This piece backs the index knuckle of an air-driven glove; it must bend freely but keep its length while air-filled chains above pull on it with up to 10.9 N. Measured along it from the knuckle collar, collars stand at -21, 0 and +18.2 mm, each with two 2.8 mm studs 7.5 mm apart across the strip and a foot 13.2 mm wide; the glove's body meets it on a slanted seam, from -26.5 mm at one edge to -21.6 mm at the other, 15 mm wide. Towards the fingertip an 18 mm wide tongue comes up from below to be joined to it, and the next collar's face is at 34 mm; at rest the finger curves by 32° between the collars at 0 and 18.2 mm, and 20,000 are made a year.

Cloth bends with the knuckle and, if it is chosen for low stretch, holds its length, which is all that this backing has to do. It is die-cut from 2 mm fabric and set over a form to the finger's resting curve, a radius of 20 mm on its outer face between the two front collars.

The strip is 22 mm wide, so it covers the 18 mm tongue by 2 mm at each side. It stops 2.5 mm short of the next collar, which leaves the lap's stitches clear of the foot. Behind the knuckle it narrows to the 15 mm seam.

Six holes of 3 mm take the studs. At the rear pair, where the strip is narrowest, about 9.8 x 2 mm of cloth is left: 10.9 N / 19.6 mm² = 0.56 N/mm². The weak spot is one rear hole, which comes within about 0.2 mm of the slanted seam; the stitching there has to hold the cloth round the stud.

The part in FreeCAD (millimetres):

```python
"""Index strip."""

import math
import FreeCAD as App
import Part
from FreeCAD import Vector


def pos(x, y, z):
    return App.Placement(Vector(x, y, z), App.Rotation())


def aim(origin, heading=0, pitch=0, roll=0):
    """A frame at origin whose x is turned by heading about z, raised by pitch, and rolled about itself."""
    turn = App.Rotation(Vector(0, 0, 1), heading) * App.Rotation(Vector(0, 1, 0), -pitch) * App.Rotation(Vector(1, 0, 0), roll)
    return App.Placement(Vector(*origin), turn)


CHAIN_HEIGHT = 10  # from the cloth to the bellows' axis
STRAIGHT_L = 14
BELLOWS = {"Short bellows": (11.5, 0), "Straight bellows": (STRAIGHT_L, 0), "Curved bellows": (14.7, 14), "Joint bellows": (16.8, 32)}
COLLAR_L = 7
STUD_PITCH = 7.5
STUD_HOLE = 3
CLOTH = 2
FRONT_X = -50
LONG = ["Joint bellows", "Curved bellows", "Joint bellows", "Curved bellows", "Joint bellows"]
DIGITS = {
    "index": (aim((-32.7, 46.1, 28.6), 36.8, 21.3, -85.5), ["Straight bellows"] * 3, LONG),
    "middle": (aim((-20.9, 49.2, 8.1), 27.1, 10.4, -85), ["Straight bellows"] * 2, LONG),
    "ring": (aim((-27.5, 49.3, -17.1), 34.8, -1.8, -88.5), ["Straight bellows"] * 2, LONG),
    "little": (aim((-43.1, 32.9, -35.1), 30.5, -13, -96), ["Straight bellows"], ["Curved bellows", *LONG[1:]]),
    "thumb": (aim((-93.2, -32.8, 38.7), 11.7, 2.7, 15), ["Short bellows"] * 3, ["Curved bellows", "Straight bellows", "Curved bellows"]),
}
STRIP_W, STRIP_ROOT_W = 22, 15
LAP_GAP = 2.5  # the upper layer ends so far before the collar


def arc(radius, angle):
    """The move along a curve that bends toward the hand."""
    return pos(0, 0, -radius) * App.Placement(Vector(), App.Rotation(Vector(0, 1, 0), angle)) * pos(0, 0, radius)


def cloth_curve(bellows):
    """Radius and angle of the cloth under a bent bellows."""
    length, angle = BELLOWS[bellows]
    return length / math.radians(angle) - CHAIN_HEIGHT, angle


STUDS = [(0, side * STUD_PITCH / 2) for side in (-1, 1)]


def punched(cloth, frames):
    """Cloth with a hole for each stud of the collars in these frames."""
    holes = []
    for at in frames:
        for x, y in STUDS:
            hole = Part.makeCylinder(STUD_HOLE / 2, 5 * CLOTH, Vector(x, y, -5 * CLOTH / 2))
            holes.append(hole.transformed(at.toMatrix()))
    return cloth.cut(holes)


def run_frames(run):
    """Frames at the start of each flat and curve of a run, and at its end."""
    frames = [App.Placement()]
    for part in run:
        move = arc(*part) if isinstance(part, tuple) else pos(part, 0, 0)
        frames.append(frames[-1] * move)
    return frames


def swept(section, run):
    """A section in the y-z plane, drawn along flats and round curves: one solid for each."""
    pieces = []
    for at, part in zip(run_frames(run), run):
        if isinstance(part, tuple):
            piece = section.revolve(Vector(0, 0, -part[0]), Vector(0, 1, 0), part[1])
        else:
            piece = section.extrude(Vector(part, 0, 0))
        pieces.append(piece.transformed(at.toMatrix()))
    return pieces


def polygon(points):
    return Part.Face(Part.makePolygon([*points, points[0]]))


def strip(width, thickness, run):
    section = polygon([
        Vector(0, -width / 2, -thickness),
        Vector(0, width / 2, -thickness),
        Vector(0, width / 2, 0),
        Vector(0, -width / 2, 0),
    ])
    return swept(section, run)


LAP_RADIUS, LAP_ANGLE = cloth_curve(LONG[1])
UPPER_LAP = (LAP_RADIUS, LAP_ANGLE - math.degrees(LAP_GAP / LAP_RADIUS))


def knuckle_run(digit):
    return [COLLAR_L / 2, cloth_curve(DIGITS[digit][2][0]), COLLAR_L, UPPER_LAP]


def strip_root(digit):
    """The flat of a knuckle strip behind its knuckle collar: it narrows to the seam with the body."""
    frame = DIGITS[digit][0]
    x_dir = frame.Rotation.multVec(Vector(1, 0, 0))
    seam = lambda y: (FRONT_X - frame.multVec(Vector(0, y, -CLOTH / 2)).x) / x_dir.x
    return [(0, STRIP_W / 2), (seam(STRIP_ROOT_W / 2), STRIP_ROOT_W / 2), (seam(-STRIP_ROOT_W / 2), -STRIP_ROOT_W / 2), (0, -STRIP_W / 2)]


ROOT_COLLAR = -STRAIGHT_L - COLLAR_L  # the collar behind the knuckle's
digit = "index"

run, root = knuckle_run(digit), strip_root(digit)
bent = strip(STRIP_W, CLOTH, run)
flat = polygon([Vector(x, y, 0) for x, y in root]).extrude(Vector(0, 0, -CLOTH))
cloth = flat.multiFuse(bent).removeSplitter()

frames = run_frames(run)
collars = [pos(ROOT_COLLAR, 0, 0), frames[0], frames[2] * pos(COLLAR_L / 2, 0, 0)]
result = punched(cloth, collars)
Part.show(result)
```
